Job: the outer tube of a small screw actuator that lifts a toy truck's bed. Measure from the actuator's pivot, along its axis.

- A cup at the lower end opens at 36 mm with a 14.1 mm bore. It has two opposite windows, 4.7 mm wide, from 28.4 to 30.65 mm. A loose retaining disc lies in it up to 28.3 mm, and the tube must keep it down.
- A nut, 10.2 mm across, travels inside between 28.7 and 80.2 mm.
- The nut pushes out a 5 mm steel rod, which needs guiding where it leaves the tube.
- With the bed down, the rod's end fitting comes to 83 mm.

If the nut overruns, it pulls the tube away from the cup with up to 60 N. The factory assembles it once, without screws or glue. Indoor use, in dust. 40,000 a year.

Assembly without screws or glue suggests a snap fit, so I mould the tube in ABS with two spring fingers slit out of its spigot. Each finger is 4.4 mm wide and has a barb 0.6 mm proud, which springs into a window of the cup. Going in, a finger bends about 0.5 mm over 5.7 mm, a strain near 3 %. That is close to ABS's limit, and accepted for one assembly. The spigot ends at 28.4 mm, just over the retaining disc, and keeps it down.

The bore starts at 11.5 mm and draft narrows it to 10.4 mm at the far end, so the nut still passes. The outside tapers with it from 17 mm, which keeps the wall near 2.8 mm.

A 1.8 mm end wall at 80.6 to 82.4 mm guides the rod in a hole of about 5.2 mm. It clears the nut by 0.4 mm at full stroke and the rod's fitting by 0.6 mm with the bed down.

CAD program (FreeCAD, mm):

```python
"""Actuator barrel. Two fingers are slit out of its spigot; their barbs snap into the cup, which is called the fork below."""

import math
import FreeCAD as App
import Part
from FreeCAD import Vector

DRAFT = 0.6  # degrees
SLOPE = math.tan(math.radians(DRAFT))
FORK_TOP = 36
BARREL = 17
BARREL_BORE = 11.5
BARREL_SPIGOT = 13.8
BARREL_ENDS = (28.4, 82.4)
BARREL_CAP = 1.8
BARB = {"wide": 4.4, "slit": 1, "high": 0.6, "crest": 30, "catch": 30.6}  # two snap the barrel into the fork
ROD = {"d": 5, "wall": 0.4, "long": 51.4}


def tapered(d, wide_at, narrow_at):
    """A round boss or core with draft, d across at its wide end."""
    long = abs(wide_at - narrow_at)
    return Part.makeCone(d / 2, d / 2 - SLOPE * long, long, Vector(0, 0, wide_at), Vector(0, 0, narrow_at - wide_at))


low, top = BARREL_ENDS
spigot = BARREL_SPIGOT / 2

barrel = tapered(BARREL, FORK_TOP, top)
barrel = barrel.makeChamfer(0.8, [e for e in barrel.Edges if e.CenterOfMass.z > top - 0.01])
barrel = barrel.fuse(tapered(BARREL_SPIGOT + 0.08, FORK_TOP, low)).removeSplitter()

crest = spigot + BARB["high"]
barbs = Part.makeCone(spigot - 0.1, crest, BARB["crest"] - (low + 0.2), Vector(0, 0, low + 0.2))
barbs = barbs.fuse(Part.makeCylinder(crest, BARB["catch"] - BARB["crest"], Vector(0, 0, BARB["crest"])))
barbs = barbs.removeSplitter()
barbs = barbs.common(Part.makeBox(BARB["wide"], BARREL, FORK_TOP, Vector(-BARB["wide"] / 2, -BARREL / 2, 0)))
barrel = barrel.fuse(barbs).removeSplitter()

for x in (-BARB["wide"] / 2 - BARB["slit"], BARB["wide"] / 2):
    barrel = barrel.cut(Part.makeBox(BARB["slit"], BARREL, FORK_TOP, Vector(x, -BARREL / 2, 0)))
barrel = barrel.cut(tapered(BARREL_BORE, low, top - BARREL_CAP))
barrel = barrel.cut(tapered(ROD["d"] + 0.25, top - BARREL_CAP, top))

result = barrel.removeSplitter()
Part.show(result)
```
